A crane base on a refuse truck needs a cover on its near side, to keep dirt out and give a footing during service. The origin is the slewing axis, at the height of the supports; the near side is −y.

- The base reaches from x = −655 to 465 mm and to y = −627 mm.
- A top plate with a Ø850 opening and an edge rail support the cover at z = 0. The plate ends at x = −466 mm; behind it the base is open as far as a rear wall, which supports the cover from x = −627 to −635 mm.
- The rail has M8 threads at y = −590 mm, at x = 415, 208, 1, −206, −413 and −620 mm.
- The turret turns through the cover and sweeps a radius of 375 mm at this height.
- The far side's cover ends 0.5 mm beyond the axis.
- Outside the near edge an oil tank stands on a bracket, at x = −789 to −396 mm. The bracket's top lies at z = 3 mm and begins at y = −639 mm; the tank's feet begin at y = −720 mm.
- It must come off with the turret in place.
- 60 a year, outdoors.

Because the turret stays in place, the cover has to end at the axis, where it can be drawn away sideways. The tank's feet would stop it after 93 mm, so the tank is taken off first; then the cover is lifted 5 mm, over the bracket, and drawn out. Its straight edge lies at y = −0.5 mm, which leaves a 1 mm seam to the far side.

The opening has a radius of 380 mm, 5 mm outside the turret's sweep. From the supporting Ø850 edge the sheet overhangs only 45 mm. Its widest span is the 161 mm between top plate and rear wall: 1000 N in the middle of a strip 100 mm wide give 1000 × 161 / 4 = 40 250 N mm, and over 100 × 6² / 6 = 600 mm³ that is 67 N/mm². So 6 mm S355 is strong and stiff enough to stand on without folds or ribs. The piece is one flat laser cutting, powder coated.

Along the rail runs a row of sixteen 9 mm holes at 69 mm pitch. Every third one meets an M8 thread, so six screws hold the cover. The outer corners have a 10 mm radius. The row's ten free holes end on the rail, which closes them. Apart from this row and the turret's opening the sheet is whole. No hose or cable has to pass through it, and behind the top plate, from x = −466 mm to the rear wall, even a 14 mm hole would let dirt and water straight into the base.

The model, in OpenSCAD:

```openscad
// Near deck.

$fn = 96;

LIGHT = 6;
CLEAR_8 = 9;
BASE_X0 = -655;
BASE_X1 = 465;
BASE_Y = 627;
CORNER = 10;
DECK_OPENING = 760;
DECK_SEAM = 1;  // the deck comes off in halves, past the turret
DECK_HOLES = [for (k = [0:15]) [415 - 69 * k, -590]];
eps = 1;

module rounded_rectangle(x0, x1, y0, y1, radius) {
    offset(r = radius)
        offset(delta = -radius)
            translate([x0, y0])
                square([x1 - x0, y1 - y0]);
}

// no other openings: behind the top plate they would lead into the base
linear_extrude(height = LIGHT)
    difference() {
        rounded_rectangle(BASE_X0, BASE_X1, -BASE_Y, BASE_Y, CORNER);

        circle(d = DECK_OPENING, $fn = 360);

        for (p = DECK_HOLES)
            translate(p)
                circle(d = CLEAR_8);

        // the far half, from the seam on
        translate([BASE_X0 - eps, -DECK_SEAM / 2])
            square([BASE_X1 - BASE_X0 + 2 * eps, BASE_Y + DECK_SEAM / 2 + eps]);
    }
```
